A charging station for a robotic mower needs a roof over its tower. Heights are from the tower's foot, lengths from the seam between its two halves.

The tower's open rim runs from 30 mm behind the seam to 103 mm in front. It is 205 mm wide at the seam and 187 mm at the front, and its top edge climbs from height 172 at the back to 217 at the front. Two 4.2 mm screws run fore and aft, 86 mm to each side at height 152. They clamp the tower's halves and leave a 2.5 mm gap, from 2.5 to 5 mm behind the seam, for fixing the roof.

Rain must stay out and run away from the charging contacts, which are at the front. Full sun. People will lift the 2 kg station by this part. Leave a place for a name plate. 30,000 a year.

Water should leave at the back, so the top is a shallow arch that climbs from height 177 at the rear to 223 at the front. I mould it in ASA for the sun, with a 2.5 mm wall.

The lower edge follows the rim's slope but lies 4 mm below its top. Over those 4 mm only the outer half of the wall remains, so the hood laps over the rim outside and rain can't run straight in.

It needs no screws of its own. Two tabs, 2.2 mm thick and 12 mm wide, hang into the gap, and the tower's screws pass through their 4.6 mm holes. Lifting the station straight above them puts 10 N on each, under 1 MPa beside the hole. But a hand at the front edge pulls 109 mm ahead of them and tips the hood up: its back wall stands 0.7 mm outside the rim, and behind the tabs the side walls rest on it by only a few tenths of a millimetre. If they slipped off, 20 N would bend the tabs at some 90 MPa, about twice what ASA bears. So the back wall has two ribs inside, 1.5 mm thick and 3 mm deep, that stand on the rim 26 mm behind the tabs. Each tab then carries 20 x (109 + 26) / 26 / 2 = 52 N, about 3 MPa. The tabs' roots are rounded. The name plate gets a field sunk 0.5 mm into the top.

CAD program (CadQuery, mm):

```python
"""Hood. Its front points to +x; the tower's seam is at x = -445 and the tower's foot at z = 26."""

import math
import cadquery as cq

WALL = 2.5
CORNER = WALL / 2
TOWER_SEAM = -445
HOOD_X, HOOD_SEAM_Z = (-478, -340), (194, 239)
HOOD_TOP = [(-490, 197.5), (-400, 234), (-330, 251)]  # an arc
TOWER_SCREWS = [(86, 50), (86, 178)]
HOOD_TAB_X = -450
HOOD_LAP = 4


def tan(degrees):
    return math.tan(math.radians(degrees))


def slab(x0, x1, y0, y1, z0, z1, r=0, draft=0):
    """A block with these sizes and corner radius at z0, that narrows toward z1 by the draft."""

    def outline(less):
        sketch = cq.Sketch().rect(x1 - x0 - 2 * less, y1 - y0 - 2 * less)
        return sketch.vertices().fillet(max(r - less, 0.3)) if r else sketch

    height = z1 - z0
    top = outline(height * tan(draft)).moved(cq.Location(cq.Vector(0, 0, height)))
    return (
        cq.Workplane("XY", origin=((x0 + x1) / 2, (y0 + y1) / 2, z0))
        .placeSketch(outline(0), top)
        .loft(ruled=True)
    )


def hood_seam(x):
    return HOOD_SEAM_Z[0] + (HOOD_SEAM_Z[1] - HOOD_SEAM_Z[0]) * (x - HOOD_X[0]) / (HOOD_X[1] - HOOD_X[0])


def above_seam(lift):
    return (
        cq.Workplane("XZ")
        .polyline([(-540, hood_seam(-540) + lift), (-300, hood_seam(-300) + lift), (-300, 320), (-540, 320)])
        .close()
        .extrude(150, both=True)
    )


def under_hood(depth):
    """All that lies a depth under the hood's arched top."""
    arc = cq.Edge.makeThreePointArc(*(cq.Vector(x, 0, z) for x, z in HOOD_TOP))
    return (
        cq.Workplane("XZ", origin=arc.arcCenter().toTuple())
        .circle(arc.radius() - depth)
        .extrude(130, both=True)
    )


def hood_form(depth):
    x0, x1 = HOOD_X
    half = [(x0 - 0.5 + depth, 104.5 - depth), (TOWER_SEAM, 105 - depth), (x1 + 1.5 - depth, 97 - depth)]
    points = [(x, -y) for x, y in half] + half[::-1]
    plan = cq.Sketch().polygon(points + points[:1]).vertices("<X or >X").fillet(9 - depth)
    form = (
        cq.Workplane("XY", origin=(0, 0, 180))
        .placeSketch(plan)
        .extrude(80, taper=1.5)
        .intersect(under_hood(depth))
    )
    if not depth:
        form = form.faces(">Z").edges().chamfer(1.5)
    elif depth == WALL:
        form = form.faces(">Z").edges().fillet(CORNER)
    return form


y, z = TOWER_SCREWS[1]
hood = (
    hood_form(0)
    .cut(hood_form(WALL))
    .intersect(above_seam(0))
    .cut(hood_form(WALL / 2).cut(above_seam(HOOD_LAP)))  # its edge laps over the tower's rim
    .cut(slab(-448, -365, -70, 70, 200, 260, 3, -3).cut(under_hood(0.5)))  # sunk field for the name plate
)
for side in (-1, 1):
    hood = hood.cut(
        slab(
            HOOD_X[0] - 2, HOOD_X[0] + 1.6,
            side * 50 - 7, side * 50 + 7,
            hood_seam(HOOD_X[0]) + HOOD_LAP + 2, 220,
            0, -1,
        )
    )

for side in (-1, 1):  # tabs that the tower's upper screws pass
    tab = slab(HOOD_TAB_X + 0.15, HOOD_TAB_X + 2.35, side * y - 6, side * y + 6, z - 6, 240, 0, -0.5)
    root = cq.selectors.BoxSelector(
        (HOOD_TAB_X - 2, side * y - 8, 205), (HOOD_TAB_X + 5, side * y + 8, 220)
    )
    screw = cq.Workplane("YZ", origin=(-460, side * y, z)).circle(4.6 / 2).extrude(20)
    hood = hood.union(tab.intersect(under_hood(WALL / 2))).edges(root).fillet(CORNER).cut(screw)

for side in (-1, 1):  # ribs that stand on the tower's rim, so that a pull at the front edge doesn't bend the tabs
    rib = slab(
        HOOD_X[0] + 1.5, HOOD_X[0] + 5.5,
        side * y - 0.75, side * y + 0.75,
        hood_seam(HOOD_X[0]) + HOOD_LAP, 240,
        0, -0.5,
    )
    hood = hood.union(rib.intersect(above_seam(HOOD_LAP)).intersect(under_hood(WALL / 2)))

result = hood
```
